The tip of a stacker's hollow fork has to find its way into a pallet and carry a sensor that looks ahead. This part closes the tip below the top plate. Lengths are from the tip, heights from the top plate's underside.

- The top plate narrows from 188 mm, at 130 mm behind the tip, to 100 mm at the tip, with 16 mm corner radii.
- The fork's two side plates end 130 mm behind the tip. They are 19 mm thick, 188 mm over their outsides, and reach 42 mm down.
- An M18 × 1 photo eye, 40 mm long, looks forward on the centre line, 23.65 mm down.
- The nose takes knocks from pallets at creeping speed, 0.3 m/s.
- It must not reach below the side plates.
- 600 a year.

One strip can wrap the whole tip, so I laser cut it from 6.35 mm S235 and fold it twice. Mild steel folds easily at an 8 mm inside radius and welds to the fork. It is 42 mm high, level with the ends of the side plates.

The strip follows the top plate's taper about 4 mm inside its edge. That leaves a ledge for the weld, and the plate's edge meets a pallet before the weld does. The slanted sides steer the fork into the opening. Their rear ends meet the side plates' end faces at 19°. This V is only 2 mm wide at its mouth, too narrow to weld through from outside, so each joint also gets a run inside, where the tip is open below.

The front face has a hole tapped M18 × 1, so the eye screws straight into the plate and a nut behind locks it. The face is 4 mm back from the tip, which keeps the eye's front out of the way of knocks.

The model, in build123d:

```python
"""Fork nose. The fork's tip is at y = 1665 and points to +y. z = 0 is the nose's lower edge, and the top plate's underside lies at z = 42.
FORK_TOP and TIP_SENSOR_Z are heights above the floor."""

import math
from build123d import *

UP = (0, 0, 1)
REAR = (0, 1, 0)
T6 = 6.35
FORK_W = 188
FORK_TOP = 90
FORK_TIP = 1665
TAPER_Y = 1535
TIP_HALF = 50
NOSE_H = 42
TIP_SENSOR_Z = 60
EYE_D = 18
FORK_UNDER = FORK_TOP - T6


def symmetric(points):
    """A closed outline from its right half."""
    return [*points, *[(-x, *rest) for x, *rest in points[::-1] if x]]


def rounded(points):
    """A face through corners (x, y) or (x, y, radius)."""
    with BuildSketch() as face:
        corners = [p[:2] for p in points]
        clockwise = sum((b[0] - a[0]) * (b[1] + a[1]) for a, b in zip(corners, corners[1:] + corners[:1])) > 0
        Polygon(*(corners[::-1] if clockwise else corners), align=None)
        for x, y, radius in (p for p in points if len(p) > 2):
            fillet(face.vertices().sort_by_distance((x, y, 0))[0], radius)
    return face.sketch.face()


def facing(origin, normal, x_dir=None):
    return Plane(origin=origin, x_dir=x_dir, z_dir=normal).location


def pierce(d, places, reach=8):
    """Holes through one wall only."""
    with Locations(*places):
        Cylinder(d / 2, 2 * reach, mode=Mode.SUBTRACT)


def at(normal, points):
    """A place at each point, with its z along the normal."""
    return [facing(point, normal) for point in points]


def strip(line, thickness, radius):
    """The section of a folded sheet: line is one face, and the metal lies to its left. radius is inside each bend."""
    points = [Vector(*p) for p in line]
    ways = [(b - a).normalized() for a, b in zip(points, points[1:])]
    lefts = [Vector(-w.Y, w.X) for w in ways]
    near, far = [line[0]], [tuple(points[0] + lefts[0] * thickness)[:2]]
    for k, point in enumerate(points[1:-1]):
        inward = ways[k].cross(ways[k + 1]).Z > 0
        mitre = (lefts[k] + lefts[k + 1]) * (thickness / (1 + lefts[k].dot(lefts[k + 1])))
        near.append((*line[k + 1], radius + thickness * inward))
        far.append((*tuple(point + mitre)[:2], radius + thickness * (not inward)))
    return rounded([*near, line[-1], tuple(points[-1] + lefts[-1] * thickness)[:2], *far[::-1]])


gap = T6 * math.sin(math.atan2(FORK_W / 2 - TIP_HALF, FORK_TIP - TAPER_Y))
right = [(FORK_W / 2 - 5, TAPER_Y + gap), (TIP_HALF - 3, FORK_TIP - 4)]  # its ends meet the side plates in a narrow V that is welded outside and inside
with BuildPart() as nose:
    extrude(strip(symmetric(right), T6, 8), NOSE_H, dir=UP)
    pierce(EYE_D, at(REAR, [(0, FORK_TIP - 4, TIP_SENSOR_Z - FORK_UNDER + NOSE_H)]))

result = nose.part
```
